- Lowest plate of a small desk robot. It carries the circuit board and the cell, and pupils should be able to see the boards.
- Datum: plate centre, x to the right, y to the rear.
- Four posts, 4 mm across flats and threaded M2.5, stand on it at (±24.5, ±33.5). Screws enter them from below, and their 4.5 mm heads are the robot's feet.
- Circuit board above, x ±26, y -33.5 to 36, held by M2 screws at (-22, -6.9), (16.7, -28), (18.7, 33), (-16.2, 14.2) and (-16.2, 20.2).
- A 20 x 40 mm cell is taped down at (8.7, 6.5).
- A 50 N press on the robot puts up to 14 N through each post. The post screws are tightened to 0.05 N m.
- Indoors; 1,500 a year.

The posts stand directly over the feet, so the press only squeezes the plate at its corners and 1.5 mm is enough. I use clear cast acrylic, laser-cut, which shows the boards and needs no tool.

At 55 x 72 mm the plate covers the board with 1.5 mm to spare at each side, is flush with it at the rear, and extends 2.5 mm past it in front. The corners have a 3 mm radius.

The post holes are 2.7 mm and the board's holes 2.2 mm, for free fit. A post screw at 0.05 N m clamps with about 0.05 / (0.2 x 0.0025) = 100 N. Over the 8 mm² of the post's end that is 12 MPa, which acrylic bears. The low torque matters, because only 1.15 mm of plate is left between each corner hole and the end edge.

CAD program (build123d, mm):

```python
"""Bottom plate."""

from build123d import *

M2_CLEAR, M25_CLEAR = 2.2, 2.7
BASE_W = 55
BASE_D = 72
BASE_R = 3
BOTTOM_T = 1.5
POST_X = 24.5
POST_Y = 33.5
CORNERS = [(sx * POST_X, sy * POST_Y) for sy in (-1, 1) for sx in (-1, 1)]
HOLDER_SCREWS = [(-16.2, 14.2), (-16.2, 20.2)]
BOARD_SCREWS = [(-22, -6.9), (16.7, -28), (18.7, 33)]
CARRIER_SCREWS = BOARD_SCREWS + HOLDER_SCREWS

with BuildPart() as plate:
    with BuildSketch():
        RectangleRounded(BASE_W, BASE_D, BASE_R)
        with Locations(CORNERS):
            Circle(M25_CLEAR / 2, mode=Mode.SUBTRACT)
        with Locations(CARRIER_SCREWS):
            Circle(M2_CLEAR / 2, mode=Mode.SUBTRACT)
    extrude(amount=BOTTOM_T)

result = plate.part
```
